Design the end contact for a battery bay of four AA cells in a toy. One bay uses two: one meets a cell's plus nub, the other carries a soldered coil spring for a cell's minus end.

From the bay's floor and end wall:
- The slot along the end wall is 11.2 mm wide, widening slightly upwards, and 1 mm deep. The door closes it 15.1 mm above the floor.
- The cell's axis is 7.3 mm above the floor.
- A liner stops the cell 2.3 mm from the end wall. The nub enters through a window 6.2 mm wide; a reversed cell's flat end must not touch.
- The spring is 4.7 mm inside and presses with 5 N.
- An opening of 3.4 × 1 mm leads through the 1.6 mm floor to the wiring side, where a 0.6 mm fuse lead or a wire is soldered.
- Up to 0.9 A; 400,000 a year.

One plate can do both jobs if its raised button suits a nub and a spring alike. The button is 1 mm high on 0.5 mm strip, so its top stands 1.5 mm from the wall, 0.8 mm behind the liner. A nub reaches it and a flat end can't. Its foot is 4.6 mm across and centres the 4.7 mm spring.

I stamp it from DC01 steel and nickel-plate it, for low contact resistance and easy soldering. The springing is left to the coil, so the plate can be plain and rigid.

The body is 11 mm wide. A barb of 0.2 mm on each edge makes it 11.4 mm near the floor, where it bites into the slot. A 4 mm wide tab rises to 15 mm, 0.1 mm under the door, so the closed door keeps the contact in. Below, a 3 mm lug passes through the floor and sticks out 1.6 mm, with a 0.8 mm hole for the lead.

The part in build123d (millimetres):

```python
"""Terminal contact."""

import math
from build123d import *

DRAFT = 0.7
CELL_PITCH = 14.6
BAY_FLOOR = -15.2
DECK = -30.3
STRIP, CONTACT_WIDTH, CONTACT_HEIGHT, LUG, LUG_HOLE, BARB = 0.5, 11, 11, (3, 3.2), (0.8, -2.2), 0.2
CONTACT_TAB = (4, BAY_FLOOR - DECK - 0.1)  # over the button: the door keeps the contact in
BUTTON_D, BUTTON_HEIGHT = 2.6, 1


def both(half):
    """A whole outline from its right half."""
    return half + [(-x, y) for x, y in half[::-1] if x]


def anticlockwise(points):
    area = sum(a[0] * b[1] - a[1] * b[0] for a, b in zip(points, points[1:] + points[:1]))
    return points if area > 0 else points[:1] + points[:0:-1]


def slab(points, z0, z1, draft=DRAFT, radius=0):
    """A polygon at z0, drawn to z1 and narrowing by the draft."""
    points = anticlockwise(points)
    wire = Wire.make_polygon([(x, y, z0) for x, y in (points if z1 > z0 else points[::-1])])
    face = Face(wire.fillet_2d(radius, wire.vertices()) if radius else wire)
    return Solid.extrude_taper(face, (0, 0, z1 - z0), draft) if draft else Solid.extrude(face, (0, 0, z1 - z0))


def turned(profile, at=(0, 0)):
    """A body of revolution about z from (radius, z) corners; a list is a curve through its points, or a spherical cap to its one point."""
    edges, here = [], profile[0]
    for step in profile[1:] + profile[:1]:
        points = [(r, 0, z) for r, z in [here, *(step if isinstance(step, list) else [step])]]
        if len(points) == 3:
            edges.append(Edge.make_spline(points))
        elif isinstance(step, list):
            (_, _, pole), (r, _, z) = sorted(points)
            chord = math.hypot(r, pole - z)
            edges.append(Edge.make_bezier(points[0], (chord ** 2 / (2 * r), 0, pole), points[1], weights=[1, r / chord, 1]))
        else:
            edges.append(Edge.make_line(*points))
        here = points[-1][::2]
    return Solid.revolve(Face(Wire(edges)), 360, Axis.Z).translate(Vector(at))


def contact_blank(buttons, lug):
    """A contact in the flat: y from the bay's floor toward the door."""
    half = max(buttons) + CONTACT_WIDTH / 2
    edge = [(half, 0), (half, 1), (half + BARB, 2.4), (half + BARB, 3), (half, 3.4), (half, CONTACT_HEIGHT)]  # its barb bites into the side of the slot
    x, (wide, top) = max(buttons), CONTACT_TAB
    edge += [(x + wide / 2, CONTACT_HEIGHT), (x + wide / 2, top)] + ([(x - wide / 2, top), (x - wide / 2, CONTACT_HEIGHT)] if x else [])
    return both([(LUG[0] / 2, -LUG[1]), (LUG[0] / 2, 0), *edge] if lug else edge)


buttons = [0]
lug = True

places = [(x, CELL_PITCH / 2) for x in buttons]
button = [(0, 0), (BUTTON_D / 2 + BUTTON_HEIGHT, 0), (BUTTON_D / 2, BUTTON_HEIGHT), (0, BUTTON_HEIGHT)]
with BuildPart() as strip:
    add(slab(contact_blank(buttons, lug), 0, STRIP, 0, STRIP / 2))
    add([Pos(0, 0, STRIP) * turned(button, at) for at in places])
    add([turned(button, at) for at in places], mode=Mode.SUBTRACT)
    if lug:
        with Locations((0, LUG_HOLE[1])):
            Hole(LUG_HOLE[0] / 2)

result = strip.part
```
